We need the lid that closes a small servo from below, 100,000 a year, in a car that gets splashed. Measure depths from its seam and x from the output axis toward the motor.

The middle case above is 28.5 x 13.3 mm, starting at x = -6.75. Its tongues, 0.5 thick and 0.8 deep, stand 5.7 mm either side of the centre plane (21.5 long) and at x = 20.8 (6.3 long). Four 1.4 mm screws with 2.7 x 1.15 mm heads enter from below, 1.6 mm in from the walls.

The motor, at x = 12.6 with 10 mm flats, ends at 4.5 deep. Its 5 mm bush and its tags, reaching 6.2 mm each way along x, end at 5.5. It must be caught if its glue fails. A board 10.6 mm wide, x = -4.6 to 6.2, with its two corners at the lead's end cut off by 2.2 mm, lies with its underside at 2.6. The lead's soft relief, with a neck 5.05 x 2.65 mm, leaves the output's end wall centred 1.2 deep and has to be squeezed. The car leaves 9.9 mm of depth.

The cover is a 6.6 mm deep tray in PBT-GF30, parted at the seam, with 1.2 mm walls and a 1 mm floor. Over the screw heads it takes 7.35 mm of the 9.9 allowed.

The motor's bush and tags would clear a plain floor by only 0.1 mm. A pocket 0.2 mm deep makes that 0.3 without deepening the whole servo. Four rests stop 0.2 mm short of the motor's rear: near enough to catch it, but unable to hold the seam open.

Four ledges reach 0.7 mm under the board's side edges. A notch 4.8 x 2.4 mm, open at the seam, lets the relief drop in and squeezes its neck when the case closes.

Grooves take the tongues with 0.1 mm of play, and a film of sealant in the seam keeps the water out. The screw heads sit 0.4 mm deep in open corners. These recesses stay within the solid 3.2 mm posts, but only just: 0.8 mm deep, they would leave a neck of 0.26 mm between floor and post, which could crack and let water in. At 0.4 mm the neck is 0.62 mm thick.

The part in FreeCAD (millimetres):

```python
"""Bottom cover. z runs up from its underside, so the seam is at z = 6.6 and a depth d below it is at z = 6.6 - d."""

import math
import FreeCAD as App
import Part
from FreeCAD import Vector

LENGTH = 28.5
WIDTH = 13.3
NEAR = -6.75  # the end wall with the lead
FAR = NEAR + LENGTH
MIDDLE = (NEAR + FAR) / 2
WALL = 1.2
FLOOR = 1  # floors and roofs
CORNER_R = 0.8
EDGE_R = 0.4
DRAFT = 0.6
SEAM_LOW = 6.6
SEAM_BEVEL = 0.15
SLIP = 0.1  # play at the tongues, ribs, rests and posts
LIP_T, LIP_H = 0.5, 0.8  # tongues at the lower seam
DECK_UNDER = 17.1
LEAD_IN = 0.3
SCREW_INSET = 1.6
SCREW_CLEAR_D = 1.6
HEAD_SEAT = 0.4  # deeper seats would thin the neck between floor and posts
HEAD_SEAT_R = 1.5
SCREWS = [(x, y) for x in (NEAR + SCREW_INSET, FAR - SCREW_INSET) for y in (SCREW_INSET - WIDTH / 2, WIDTH / 2 - SCREW_INSET)]
CORNERS = [(x, y) for x in (NEAR, FAR) for y in (-WIDTH / 2, WIDTH / 2)]
POST = 2 * SCREW_INSET  # the corner posts that the screws run in
MODULE = (0.2, 0.25, 0.3, 0.5)
PINION_TEETH = (9, 10, 9, 7)
WHEEL_TEETH = (52, 42, 34, 19)
CENTRES = [m * (wheel + pinion) / 2 for m, wheel, pinion in zip(MODULE, WHEEL_TEETH, PINION_TEETH)]
PIN_X = CENTRES[3]  # the third stage's thick teeth run 0.05 outside their reference centres
MOTOR_X = PIN_X + CENTRES[0]
MOTOR_L = 15
MOTOR_BUSH_D, MOTOR_BUSH_H = 5, 1  # the N20's rear bearing
MOTOR_REAR = DECK_UNDER - MOTOR_L
MOTOR_TAG_X = 4
MOTOR_TAG_L = 3
MOTOR_TAG_T = 0.4
MOTOR_TAG_END = MOTOR_TAG_X + MOTOR_TAG_L - MOTOR_BUSH_H + MOTOR_TAG_T / 2
MOTOR_RIB_X, MOTOR_REST_Y = (MOTOR_X - 1.8, MOTOR_X + 1.8), 4
POT_RIB_X = (-1.6, 1.6)
RIB_T = 1.1
WIRE_D, LEAD_Z = 1.2, 5.4
NECK_H = 2 * (SEAM_LOW - LEAD_Z)
RIBBON_EXTRA = 2 * WIRE_D  # the relief is so much wider than high
BOARD_T = 0.8
BOARD_TOP = LEAD_Z - WIRE_D / 2
BOARD_Z = BOARD_TOP - BOARD_T
LEDGE_X, LEDGE_Y = (POT_RIB_X[0], 4), 4.55
UP = Vector(0, 0, 1)


def rectangle(x, y, z, length, width, radius=0):
    """A level rectangle around (x, y), with rounded corners if it has a radius."""
    dx, dy = length / 2 - radius, width / 2 - radius
    corners = [Vector(x + dx, y + dy, z), Vector(x - dx, y + dy, z), Vector(x - dx, y - dy, z), Vector(x + dx, y - dy, z)]
    if not radius:
        return Part.makePolygon(corners + corners[:1])
    arcs = [Part.makeCircle(radius, c, UP, 90 * i, 90 * (i + 1)) for i, c in enumerate(corners)]
    edges = []
    for i, arc in enumerate(arcs):
        following = arcs[(i + 1) % 4]
        start = arc.valueAt(arc.LastParameter)
        end = following.valueAt(following.FirstParameter)
        edges += [arc, Part.makeLine(start, end)]
    return Part.Wire(edges)


def drafted(x, y, z, length, width, height, radius=0, angle=DRAFT):
    """The level rectangle drawn up or down, narrowing as it goes, or widening if the angle is negative."""
    inset = abs(height) * math.tan(math.radians(angle))
    start = rectangle(x, y, z, length, width, radius)
    end = rectangle(x, y, z + height, length - 2 * inset, width - 2 * inset, radius - inset if radius else 0)
    return Part.makeLoft([start, end], True, True)


def hanging_box(x, y, z, length, width, height):
    """A box centred on (x, y) with its top at z."""
    return Part.makeBox(length, width, height, Vector(x - length / 2, y - width / 2, z - height))


def room():
    """The room between the walls and the four screw posts."""
    height = FLOOR - SEAM_LOW
    space = drafted(MIDDLE, 0, SEAM_LOW, LENGTH - 2 * WALL, WIDTH - 2 * WALL, height)
    posts = [drafted(x, y, SEAM_LOW, 2 * POST, 2 * POST, height, SCREW_INSET, -DRAFT) for x, y in CORNERS]
    return space.cut(posts)


def lip_grooves(play):
    """Room for tongues along both long walls and the far end."""
    depth = LIP_H + play
    long_side = LENGTH - 2 * POST - 2 * LEAD_IN + 2 * play
    short_side = WIDTH - 2 * POST - 2 * LEAD_IN + 2 * play
    thickness = LIP_T + 2 * play
    y = (WIDTH - 2 * WALL + LIP_T) / 2
    grooves = [hanging_box(MIDDLE, side * y, SEAM_LOW, long_side, thickness, depth) for side in (-1, 1)]
    grooves.append(hanging_box(FAR - WALL + LIP_T / 2, 0, SEAM_LOW, thickness, short_side, depth))
    return grooves


def ribs(places, inner, height):
    """Pairs of ribs that stand in from the long walls as far as y = inner."""
    outer = WIDTH / 2 - WALL / 2
    return [drafted(x, side * (inner + outer) / 2, FLOOR, RIB_T, outer - inner, height) for x in places for side in (-1, 1)]


def rim(part, z):
    """The edges that lie level at height z."""
    return [e for e in part.Edges if abs(e.BoundBox.ZMin - z) < 0.01 and abs(e.BoundBox.ZMax - z) < 0.01]


cover = drafted(MIDDLE, 0, SEAM_LOW, LENGTH, WIDTH, -SEAM_LOW, CORNER_R)
cover = cover.makeFillet(EDGE_R, rim(cover, 0))
cover = cover.makeChamfer(SEAM_BEVEL, rim(cover, SEAM_LOW))
cover = cover.cut(room())
cover = cover.cut(lip_grooves(SLIP))

# Ledges for the board, and rests that back up the motor without holding the seam open
ledges = ribs(LEDGE_X, LEDGE_Y, BOARD_Z - FLOOR)
rests = ribs(MOTOR_RIB_X, MOTOR_REST_Y, MOTOR_REAR - 2 * SLIP - FLOOR)
cover = cover.multiFuse(ledges + rests).removeSplitter()

# Room in the floor for the motor's rear bush and solder tags
slot_r = MOTOR_BUSH_D / 2 + LEAD_IN
slot_dx = MOTOR_TAG_END + 2 * LEAD_IN - slot_r
left, right = MOTOR_X - slot_dx, MOTOR_X + slot_dx
slot = Part.Wire([
    Part.makeCircle(slot_r, Vector(right, 0, FLOOR), UP, -90, 90),
    Part.makeLine(Vector(right, slot_r, FLOOR), Vector(left, slot_r, FLOOR)),
    Part.makeCircle(slot_r, Vector(left, 0, FLOOR), UP, 90, 270),
    Part.makeLine(Vector(left, -slot_r, FLOOR), Vector(right, -slot_r, FLOOR)),
])
cover = cover.cut(Part.Face(slot).extrude(Vector(0, 0, -2 * SLIP)))

# Notch for the strain relief's neck
cover = cover.cut(hanging_box(NEAR + WALL / 2, 0, SEAM_LOW, 2 * WALL, NECK_H + RIBBON_EXTRA, NECK_H))

# Open corner seats for the screw heads
seat = 2 * (SCREW_INSET + HEAD_SEAT_R)
for x, y in CORNERS:
    outline = rectangle(x, y, 0, seat, seat, HEAD_SEAT_R)
    cover = cover.cut(Part.Face(outline).extrude(Vector(0, 0, HEAD_SEAT)))
for x, y in SCREWS:
    cover = cover.cut(Part.makeCylinder(SCREW_CLEAR_D / 2, SEAM_LOW + 2, Vector(x, y, -1)))

result = cover.removeSplitter()
Part.show(result)
```
